This red trim piece hides the flat rear face of a servo motor's bracket, round the foot of its encoder. Heights are from that face, radii from the shaft axis, angles as seen from the motor.
- The face is eight-sided, 130.7 across flats.
- Four threaded M4 holes, 8 deep, on radius 63.5 at 22.5° + 90°.
- Four M5 socket heads, 8.5 across and 5 high, stand on the face on radius 63.5 at 67.5° + 90°. They must stay reachable.
- The encoder's foot is 80 across, with four lobes 10 wide that reach radius 51.5 at 30° + 90°.
- The encoder overhangs the foot from height 7, and the trim must fit below it.
- No load beyond handling; up to 90 °C, oil mist and coolant.
- 20,000 a year.

The job is appearance, in heat and coolant, so I mould it in PBT-GF30 coloured through: nothing to paint or chip. It is 130 across at its foot, just inside the bracket's edge, and 6.5 high, which leaves 0.5 under the encoder.

It is a shell with 2 mm roof and sides, drafted 1.5°. Round each of the eight fastener places a solid column runs down to the bracket. At the M4 screws, a well leaves a 2 mm floor lying directly on the metal, so tightening squeezes the floor and doesn't bend the roof. The heads, 3.1 high, sit below the surface.

The M5 heads stand in open holes, 9.3 across at the outside, and end 1.5 below the surface. A hex key reaches them with the trim in place. The central opening follows the encoder's foot and its lobes with a 0.5 gap. Inner roof corners have a 1 mm radius, so the resin flows evenly and the corners don't crack.

The part in CadQuery (millimetres):

```python
"""Rear cover. Red trim over the rear bracket; z = 0 on the bracket's face, and heights from it run toward -z."""

import math
import cadquery as cq

FRAME = 130
COVER_L = 6.5
CORNER_R = 4
CLEAR = {2: 2.4, 3: 3.4, 4: 4.5, 5: 5.5}
CORNER_HOLE_R = 63.5
TIE_ANGLE = 67.5
PIN_ANGLE = 22.5
PEDESTAL_D = 80
PEDESTAL_BOSS_D = 10
ENCODER_SCREW_R = 46.5
ENCODER_SCREW_ANGLE = 30
COVER_WALL = 2
COVER_DRAFT = 1.5
COVER_GAP = 0.5
COVER_BOLT_D = 9.3
COVER_WELL_D = 8.9
COVER_R = 1.2
COVER_FILLET, COVER_NOOK_R, COVER_WELL_R = COVER_WALL / 2, 1.2, 0.3


def polar(r, degrees):
    return r * math.cos(math.radians(degrees)), r * math.sin(math.radians(degrees))


def circle_of(r, count, start=0):
    return [polar(r, start + k * 360 / count) for k in range(count)]


TIE_BOLTS = circle_of(CORNER_HOLE_R, 4, TIE_ANGLE)
COVER_SCREWS = circle_of(CORNER_HOLE_R, 4, PIN_ANGLE)


def octagon(across):
    corners = circle_of(across / 2 / math.cos(math.radians(22.5)), 8, 22.5)
    return cq.Sketch().polygon([*corners, corners[0]])


def edges_at(z):
    return cq.selectors.BoxSelector((-FRAME, -FRAME, z - 0.1), (FRAME, FRAME, z + 0.1))


def cover_opening():
    """Clears the pedestal and its four bosses."""
    pedestal_r = PEDESTAL_D / 2 + COVER_GAP
    return (
        cq.Workplane("XY")
        .transformed(rotate=(0, 0, ENCODER_SCREW_ANGLE))
        .circle(pedestal_r)
        .extrude(-COVER_L)
        .polarArray(ENCODER_SCREW_R - PEDESTAL_BOSS_D / 2, 0, 360, 4)
        .slot2D(2 * PEDESTAL_BOSS_D + 2 * COVER_GAP, PEDESTAL_BOSS_D + 2 * COVER_GAP)
        .extrude(-COVER_L)
        .edges("|Z")
        .filter(lambda e: math.hypot(e.Center().x, e.Center().y) < pedestal_r + 0.1)
        .fillet(COVER_WALL - COVER_GAP)
    )


hollow = (
    octagon(FRAME - 2 * COVER_WALL)
    .parray(CORNER_HOLE_R, PIN_ANGLE, 360, 8)
    .circle(COVER_BOLT_D / 2 + 1.5, mode="s")
    .reset()
    .vertices()
    .fillet(COVER_NOOK_R)
    .reset()
)

tie_holes = (
    cq.Workplane("XY", origin=(0, 0, -COVER_L))
    .pushPoints(TIE_BOLTS)
    .circle(COVER_BOLT_D / 2)
    .extrude(COVER_L, taper=1)
)

screw_wells = (
    cq.Workplane("XY", origin=(0, 0, -COVER_L))
    .pushPoints(COVER_SCREWS)
    .circle(COVER_WELL_D / 2)
    .extrude(COVER_L - COVER_WALL, taper=COVER_DRAFT)
)

cover = (
    cq.Workplane("XY")
    .placeSketch(octagon(FRAME).vertices().fillet(CORNER_R).reset())
    .extrude(-COVER_L, taper=COVER_DRAFT)
    .faces("<Z")
    .edges()
    .fillet(COVER_R)
    .cut(cq.Workplane("XY").placeSketch(hollow).extrude(COVER_WALL - COVER_L, taper=COVER_DRAFT))
    .edges(edges_at(COVER_WALL - COVER_L))
    .fillet(COVER_FILLET)
    .cut(cover_opening())
    .cut(tie_holes)
    .cut(screw_wells)
    .edges(edges_at(-COVER_WALL))
    .fillet(COVER_WELL_R)
    .pushPoints(COVER_SCREWS)
    .hole(CLEAR[4])
)

result = cover
```
